A small camera looks out through a hole in a dark front cover, with infrared lamps on the circuit board close beside it. This part finishes the hole and keeps the lamps' light out of the lens.

Measured along the lens axis from the board's front (z 0):
- Board: 14.8 mm hole round the axis.
- Lens: head 14.0 mm across, z 1.2 to 5.7; front glass 10.6 mm across, up to z 7.2; view 110° across the diagonal. The lens must not be touched.
- Cover: lets the lamps' infrared through; 14.2 mm hole, its outer edge at z 8.1; behind it a 17.1 mm counterbore with its floor at z 6.9.
- Infrared lamps: 18.7 mm from the axis.
- The cover and board are screwed together and may hold the part between them.
- Indoors, -10 to 50 °C; 50,000 a year.

Light can reach the lens from the side, so a ring in the hole is not enough. I add a sleeve that runs from the cover down to the board and closes the space round the lens.

The sleeve is 16.8 mm outside with a 1 mm wall, which leaves 0.4 mm round the lens head. It is 6.9 mm long from board to shoulder, the same as the space between board and counterbore, so the screwed cover traps it and it needs no glue or clips.

In front of the shoulder the ring is 14.1 mm across and ends at z 8.0, just below the cover's edge. Its opening is 11.4 mm, 0.4 mm clear of the glass, and flares outward, well outside the view.

Black ABS is cheap, and opaque to infrared too if it is coloured with carbon black. Some black dyes let infrared through, so the order must name the pigment. The outside never widens towards the front, and the bore widens from its narrowest part to both ends, so it moulds with a straight pull, gated on the hidden sleeve.

CAD program (build123d, mm):

```python
"""Lens bezel. A ring in the face. Its hidden sleeve stands clear of the lens's head and keeps the night lamps' light from it."""

from build123d import *

BEZEL_D = 14.2
LENS_GLASS_D = 11.4
FACE_BOARD_Y = -60.0
FLANGE_T = 0.9
BEZEL_FRONT_Y = -68.0
BEZEL_SEAT_Y, BEZEL_SLEEVE_D, LENS_PLAY = -66.9, 16.8, 0.4
LENS_HEAD_D = 14.0


def outline(points, plane=Plane.XY, r=0.0):
    """A sketch through corner points."""
    with BuildSketch(plane) as shape:
        with BuildLine():
            Polyline(*points, close=True)
        make_face()
        if r:
            fillet(shape.vertices(), r)
    return shape.sketch


def turned(points, mode=Mode.ADD):
    """A body of revolution about z from (r, z) corners."""
    revolve(outline(points, Plane.XZ), Axis.Z, mode=mode)


r, top, shoulder = BEZEL_D / 2 - 0.05, FACE_BOARD_Y - BEZEL_FRONT_Y, FACE_BOARD_Y - BEZEL_SEAT_Y
bore, sleeve_r, step = LENS_HEAD_D / 2 + LENS_PLAY, BEZEL_SLEEVE_D / 2, shoulder - FLANGE_T
with BuildPart() as bezel:
    turned([(bore + 0.07, 0), (sleeve_r + 0.08, 0), (sleeve_r, shoulder), (r, shoulder), (r, top - 0.2), (r - 0.2, top), (r - 0.5, top),
            (LENS_GLASS_D / 2, top - 0.6), (LENS_GLASS_D / 2, step), (bore, step)])

result = bezel.part
```
